A lifting screw in a small actuator only just holds its load by friction. We want a steady drag on its worm wheel while the rod runs in, and next to none while it runs out, without electricity.

The wheel's steadily greased hub is a bronze drum, 20 mm across and 5 mm long, between a bearing below and the wheel's teeth above. Seen from above, it turns clockwise as the rod runs out. Around it is a fixed hole of 25 mm, with one radial slot 1.5 mm wide that ends 15.8 mm from the axis. Aim for 0.1 to 0.4 N m of drag at up to 83 rpm. Two a year.

A wrap spring drags in one direction and slips in the other, and it fits the narrow ring round the hub. I wind it from 1 mm spring wire, tighter than the 20 mm drum so that it grips by itself: 18.7 mm inside, with 1.6 turns. The drum opens it by 36°, and that gives a preload of 0.064 N m. Wound to the drum's own 20 mm it would have no grip, so the model shows the spring free, as it is to be wound.

It is wound at 1.97 mm pitch. On the drum it has one and a half turns at 2.1 mm pitch. That is 4.15 mm high over the wire, inside the 5 mm between bearing and teeth, and the open coils leave room for grease. From the tail the coils rise anticlockwise. Running out, the hub pushes the wire toward its anchor and loosens it; running in, it pulls the coils tight.

The tail bends outward at a 2 mm radius. It ends 14.7 mm from the axis when free and 15.3 mm on the drum, about 2.8 mm inside the slot and 0.5 mm short of its end. I estimate 0.13 N m greased and 0.36 N m at a friction of 0.2, to be tested.

The model, in CadQuery:

```python
"""Brake spring. Drawn free, as it is wound, 18.7 mm inside; the 20 mm hub opens it, and its tail sits in the slot of the hole round it. It slips while the rod runs out, and drags while it runs in: 0.13 N m greased, 0.36 at a friction of 0.2."""

import math
import cadquery as cq

# Free sizes: on the 20 mm hub it has 1.5 turns at a pitch of 2.1
BRAKE_BORE = 18.7
BRAKE_WIRE = 1
BRAKE_TURNS = 1.6
BRAKE_PITCH = 1.97
BRAKE_BEND_R = 2
BRAKE_TAIL = 3
BRAKE_R = (BRAKE_BORE + BRAKE_WIRE) / 2
BRAKE_BEND = math.degrees(math.acos(BRAKE_BEND_R / (BRAKE_R + BRAKE_BEND_R)))  # turns the tail straight outward
BRAKE_KNEE = (BRAKE_R + BRAKE_BEND_R) * math.sin(math.radians(BRAKE_BEND))

start = 90 - BRAKE_BEND
path = cq.Wire.makeHelix(BRAKE_PITCH, BRAKE_PITCH / 5, BRAKE_R)
fifth = (
    cq.Workplane("XZ")
    .moveTo(BRAKE_R, 0)
    .circle(BRAKE_WIRE / 2)
    .sweep(path, isFrenet=True)
)

tail = (
    cq.Workplane("XY")
    .moveTo(BRAKE_KNEE + BRAKE_TAIL, 0)
    .lineTo(BRAKE_KNEE, 0)
    .tangentArcPoint(
        (BRAKE_R * math.cos(math.radians(start)), BRAKE_R * math.sin(math.radians(start))),
        relative=False,
    )
)
spring = (
    cq.Workplane("YZ", origin=(BRAKE_KNEE + BRAKE_TAIL, 0, 0))
    .circle(BRAKE_WIRE / 2)
    .sweep(tail)
)
for k in range(round(5 * BRAKE_TURNS)):
    spring = spring.union(
        fifth.rotate((0, 0, 0), (0, 0, 1), start + 72 * k).translate((0, 0, k * BRAKE_PITCH / 5))
    )

result = spring
```
